Each knee of a walking robot turns on a ground stainless pin, 3.95 mm in diameter, that passes through two oak links 6.5 mm thick. This bearing lines the pin's hole in one link, which is 6.0 mm in diameter. On the link's inner face a thin nylon washer runs against the neighbouring link, and nothing may stand proud there. On its outer face an 8 mm collar on the pin keeps the joint together and rubs as the knee swings. The radial load reaches about 24 N on a hard landing. The motion is slow and back and forth, indoors, with no seal. The yearly need is 300.

Oak would wear oval under a 4 mm pin, so the hole needs a metal lining. Free-cutting brass runs well on stainless steel and turns quickly. Sleeve, shoulder and bore are cut in one chucking and so run true to each other. Nickel plating finishes the outside. In the bore it would part the pin from the brass and take up some of the play, so the bore is left at 3.9 mm for plating and reamed to 4.0 mm afterwards, down to bare brass. The reamer is held floating and follows the turned hole, so the bore stays true to the sleeve and shoulder.

The 4.0 mm bore leaves 0.05 mm of play on the pin. Over about 6.7 mm of bore, 24 N gives 24/(4 × 6.7) = 0.9 MPa before any tipping, which is light for brass. The sleeve is 5.9 mm in diameter, for a film of epoxy in the hole. At 6.3 mm long it stops 0.2 mm short of the inner face and can't touch the washer.

A flange 10 mm across and 1 mm thick covers the outer face, so the collar rubs on plated metal and not on wood. The end edges have 0.3 mm chamfers.

The part in OpenSCAD (millimetres):

```openscad
// Knee bush.

$fn = 96;

glue_gap = 0.1;
knee_d = 4;
// the sleeve is glued in with epoxy
bush_d = 6;
bush_l = 6.3;
bush_flange_d = 10;
bush_flange_t = 1;
edge = 0.3;  // chamfer on turned ends

module bush() {
    bore_r = knee_d / 2;
    sleeve_r = (bush_d - glue_gap) / 2;
    flange_r = bush_flange_d / 2;

    rotate_extrude()
        polygon([
            [bore_r + edge, -bush_l],
            [sleeve_r - edge, -bush_l],
            [sleeve_r, -bush_l + edge],
            [sleeve_r, 0],
            [flange_r, 0],
            [flange_r, bush_flange_t - edge],
            [flange_r - edge, bush_flange_t],
            [bore_r + edge, bush_flange_t],
            [bore_r, bush_flange_t - edge],
            [bore_r, -bush_l + edge]
        ]);
}

bush();
```
